Each hinge of a hand-guided arm needs a light drag, so that the arm stays where it is left. A screw in the hub's side presses this piece on a steel drum round the hinge pin.

- The drum is 29.4 mm across, turns in both directions and runs dry.
- The way in is radial: an M20 x 1.5 thread from the hub's surface, 27 mm from the hinge's axis, then an 18.5 mm hole to the drum. The piece must come out this way.
- Behind it lie two nested disc springs, 18 mm across and 1.6 high together, then a screw 8 long. The screw may stand at most 1 mm proud of the hub.
- The springs press with 1,090 N; for parking, up to about 3,700 N.
- Drag at least 4 N·m at 1,090 N.
- Four hinges an arm, 160 a year.

The piece has to grip a round drum through a round hole. A disc hollowed to the drum's radius does both.

I make it from phenolic laminate, which rubs dry on steel without scoring it. At 1,090 N, a friction value of 0.3 and a 14.7 mm radius the drag is 4.8 N·m.

The diameter is 18 mm. That passes the thread, slides in the 18.5 mm hole with a quarter of a millimetre all round, and matches the springs. Over this area the pressure is 4.3 MPa in use and about 15 MPa when parked.

In the middle it is 3 mm thick. With springs and screw the stack ends 27.3 mm from the axis, nearly flush. The hollow leaves the two ends 6.1 mm high; they reach round the drum and keep the puck from turning in its hole.

It is parted from rod on the lathe, and the hollow is milled.

The part in FreeCAD (millimetres):

```python
"""Brake puck."""

import FreeCAD as App
import Part
from FreeCAD import Vector

GLAND_LAND = 0.3
HUB_BORE = 30
HINGE_SPACER_D = HUB_BORE - 2 * GLAND_LAND
PUCK_D = 18
PUCK_T = 3

piece = Part.makeCylinder(PUCK_D / 2, PUCK_T + HINGE_SPACER_D / 2)
spacer = Part.makeCylinder(
    HINGE_SPACER_D / 2,
    2 * PUCK_D,
    Vector(0, -PUCK_D, PUCK_T + HINGE_SPACER_D / 2),
    Vector(0, 1, 0),
)
piece = piece.cut(spacer)

result = piece
Part.show(result)
```
